The lower half of a small sensor turret on top of an indoor drone. Datum: the turret's centre, in the plane of four emitter axes at 0, 90, 180 and 270 degrees; the cap, 30 mm across, meets it there.

Each emitter's sleeve has a 4.9 mm neck from 13.1 to 14.2 mm radius, a 5.7 mm collar inside it and a 6.4 mm head outside. The cap has four 1.1 mm screw holes at 16.1 mm radius on the diagonals. A 23 mm round board has its underside at z = -3.7 and 1.6 mm holes at (3.6, ±6.2); the cap holds it down at 10.4 mm radius on the diagonals, and knocks on the receiver press on its middle. The drone's flat crown, 1.05 mm thick, is at z = -8.3; the flat reaches 10 mm from the centre on the diagonals but only 6.3 mm at 0, 90, 180 and 270 degrees, and the skin falls away beyond. It has 1.6 mm holes at the same (3.6, ±6.2), and a 5.3 x 7.5 mm opening at x = -3 for a plug of 4.4 x 2.3 mm. Keep it light. 100,000 a year.

Splitting the turret through the emitters' axes lets each sleeve be laid in a half seat, and the same plane parts the mould without slides. ABS gives a clean face. Here the wall is 1 mm thick at each neck, so collar and head lock the sleeve on both sides of it.

Four 5 mm posts on the diagonals take the cap's screws from below. They straddle the round wall and stay clear of the board.

The board lies on posts, with 1.4 mm pegs in its two holes to locate it. Two more posts, 4.1 mm either side of the centre, back it where the receiver presses.

Underneath, an 18 mm ring stands on the crown at the four diagonals, with a boss over each crown hole. Between the diagonals the skin falls away and leaves slits under the ring, up to 0.9 mm high at its outer edge; the four arcs carry the turret, and no seal is asked for here. A rectangular spigot, 5.1 x 7.3 mm outside, locates the turret in the opening, and its 3 x 5.2 mm way lets the plug through. The roots of ring and spigot are rounded by 0.5 mm, and a window in the floor saves mass.

The part in CadQuery (millimetres):

```python
"""Turret base."""

import math
import cadquery as cq

FLAT_WALL = 1.05
DRAFT = 1
PLAY = 0.2  # between mouldings that slide or nest
ROOT_R = 0.5  # where walls meet
SEAM = 51  # between the drone's shells, above the ground
ARMS = (-45, -135, 135, 45)  # front left, front right, rear right, rear left
CROWN_FLAT = 13.7  # seat of the turret
PILOT = 1.1
CLEAR = 1.6
COUNTERBORE = 2.9
BOSS_D = 3.1
SEAT = 1.1
TURRET_Z, TURRET_R, TURRET_BOTTOM = 73, 15, -5.6
TURRET_BAND, TURRET_ROOM = 2.6, 13.2
TURRET_FOOT, TURRET_FOOT_D = SEAM + CROWN_FLAT - TURRET_Z, 18
PANEL = ((6.4, 2.6), (12.9, 7), (16, 7))
POST_R = 16.1
POST_D = 5
BARREL_D, BARREL_SEAT, BARREL_END, BARREL_NECK, HOOD_D = 6.4, 14.2, 17.4, 4.9, 8.3
HOLDER_D = 8.2
TURRET_BOARD_Z = -3.7
TURRET_REST_R = 10.4
TURRET_LEAD_X, TURRET_SCREWS = -3, ((3.6, 6.2), (3.6, -6.2))
SPIGOT = (3, 5.2)  # clear way for a three-pole plug
TURRET_WINDOW = (0.6, 7, -3.8, 3.8)  # lightens the floor inside the foot


def slope(degrees):
    return math.tan(math.radians(degrees))


def post(d, z0, z1, draft=DRAFT):
    """A round boss or hole, d across at z0, that narrows toward z1."""
    start, way = cq.Vector(0, 0, z0), cq.Vector(0, 0, z1 - z0)
    high = abs(z1 - z0)
    if draft:
        return cq.Solid.makeCone(d / 2, d / 2 - high * slope(draft), high, start, way)
    return cq.Solid.makeCylinder(d / 2, high, start, way)


def pilot(z0, z1):
    """The hole of a tapping screw that enters at z0."""
    return post(PILOT + 0.04, z0, z1, draft=0.6)


def block(x0, x1, y0, y1, z0, z1, r=0.0, draft=DRAFT):
    """A rib, pad or pocket with corner radius r that narrows from z0 toward z1."""
    high = abs(z1 - z0)
    less = high * slope(draft)
    dx, dy = x1 - x0, y1 - y0
    plane = cq.Plane(origin=((x0 + x1) / 2, (y0 + y1) / 2, z0), xDir=(1, 0, 0), normal=(0, z0 - z1, 0))
    solid = cq.Workplane(plane).wedge(dx, high, dy, less, less, dx - less, dy - less, centered=(True, False, True))
    return solid.edges("not #Z").fillet(r) if r else solid


def turned(profile):
    """The ring or disc whose half section is the profile (x, z)."""
    return cq.Workplane("XZ").polyline(profile).close().revolve(360, (0, 0, 0), (0, 1, 0))


def on_arms(u=0, turn=0):
    return cq.Workplane("XY").polarArray(u, ARMS[0] + turn, 360, len(ARMS))


def spigot(more, z0, z1):
    """The way of the turret's plug, whose poles lie along y, wider by more on each side."""
    x, y = SPIGOT[0] / 2 + more, SPIGOT[1] / 2 + more
    return block(-x, x, -y, y, z0, z1, r=0.3 + more, draft=0.6).translate((TURRET_LEAD_X, 0, 0))


def barrel(d, r0, r1):
    """Four times round the turret: a cylinder from radius r0 to r1."""
    cylinder = cq.Solid.makeCylinder(d / 2, r1 - r0, cq.Vector(r0, 0, 0), cq.Vector(1, 0, 0))
    return cq.Workplane("XY").polarArray(0, 0, 360, 4).eachpoint(cylinder)


def band_lines(z, side):
    """Grooves across the outer band, from the joint with the cap to z, that carry on the edges of the panels sunk in the cap."""
    turn = math.degrees(math.asin(side * PANEL[-1][1] / TURRET_R))
    groove = block(TURRET_R - 0.25, TURRET_R + 1, -0.3, 0.3, 0, z, draft=-DRAFT)
    return on_arms(turn=turn).eachpoint(groove.val())


floor = TURRET_BOTTOM + FLAT_WALL
room = (
    turned([(0, 0), (TURRET_R - 1.25, 0), (TURRET_R - 1.45, floor + 0.5), (TURRET_R - 1.9, floor), (0, floor)])
    .intersect(block(-TURRET_ROOM, TURRET_ROOM, -TURRET_ROOM, TURRET_ROOM, 0, floor))
    .cut(on_arms(POST_R).eachpoint(post(POST_D + 0.1, 0, floor, draft=-0.6)))
)

base = (
    turned([(0, 0), (TURRET_R, 0), (TURRET_R - 0.05, -TURRET_BAND), (TURRET_R - 0.3, -TURRET_BAND - 0.1), (TURRET_R - 0.35, TURRET_BOTTOM + 1.1), (TURRET_R - 1.2, TURRET_BOTTOM), (0, TURRET_BOTTOM)])
    .cut(band_lines(-TURRET_BAND - 0.1, 1))
    .cut(band_lines(-TURRET_BAND - 0.1, -1))
    .union(barrel(HOOD_D, 10, TURRET_R - 0.1))
    .cut(cq.Workplane("XY").box(40, 40, 10, centered=(True, True, False)))
    .union(on_arms(POST_R).eachpoint(post(POST_D, 0, TURRET_BOTTOM, draft=0.5)))
    .cut(room)
    .union(cq.Workplane(obj=post(TURRET_FOOT_D, TURRET_BOTTOM, TURRET_FOOT)))
    .cut(cq.Workplane(obj=post(TURRET_FOOT_D - 2, TURRET_FOOT, TURRET_BOTTOM)))
    .union(spigot(FLAT_WALL, TURRET_BOTTOM, TURRET_FOOT - FLAT_WALL))
)

reach = TURRET_FOOT_D / 2 + 0.1
roots = cq.selectors.BoxSelector((-reach, -reach, TURRET_BOTTOM - 0.01), (reach, reach, TURRET_BOTTOM + 0.01), boundingbox=True)
base = base.edges(roots).fillet(ROOT_R)  # roots of foot and spigot

screws = cq.Workplane("XY").pushPoints(TURRET_SCREWS)
holder = cq.Workplane("XY").pushPoints([(0, -HOLDER_D / 2), (0, HOLDER_D / 2)])
base = (
    base.union(screws.eachpoint(post(BOSS_D + 0.2, TURRET_BOTTOM, TURRET_FOOT)))
    .union(screws.eachpoint(post(BOSS_D, floor, TURRET_BOARD_Z)))
    .union(screws.eachpoint(post(CLEAR - PLAY, TURRET_BOARD_Z, TURRET_BOARD_Z + 1.3, draft=3)))  # clocks the board
    .cut(screws.eachpoint(pilot(TURRET_FOOT, TURRET_FOOT + 3.7)))
    .union(on_arms(TURRET_REST_R).eachpoint(post(1.5, floor, TURRET_BOARD_Z)))
    .union(holder.eachpoint(post(1.5, floor, TURRET_BOARD_Z)))  # back the board under the receiver's holder
    .cut(spigot(0, floor, TURRET_FOOT - FLAT_WALL))
    .cut(block(*TURRET_WINDOW, TURRET_BOTTOM, floor, r=2))
    .cut(barrel(BARREL_NECK + PLAY, TURRET_ROOM - 1, BARREL_SEAT))
    .cut(barrel(BARREL_D + PLAY, BARREL_SEAT, BARREL_END))
    .cut(on_arms(POST_R).eachpoint(post(CLEAR, 0, -SEAT, draft=0)))
    .cut(on_arms(POST_R).eachpoint(post(COUNTERBORE - 0.1, -SEAT, TURRET_BOTTOM, draft=-0.5)))
)

result = base
```
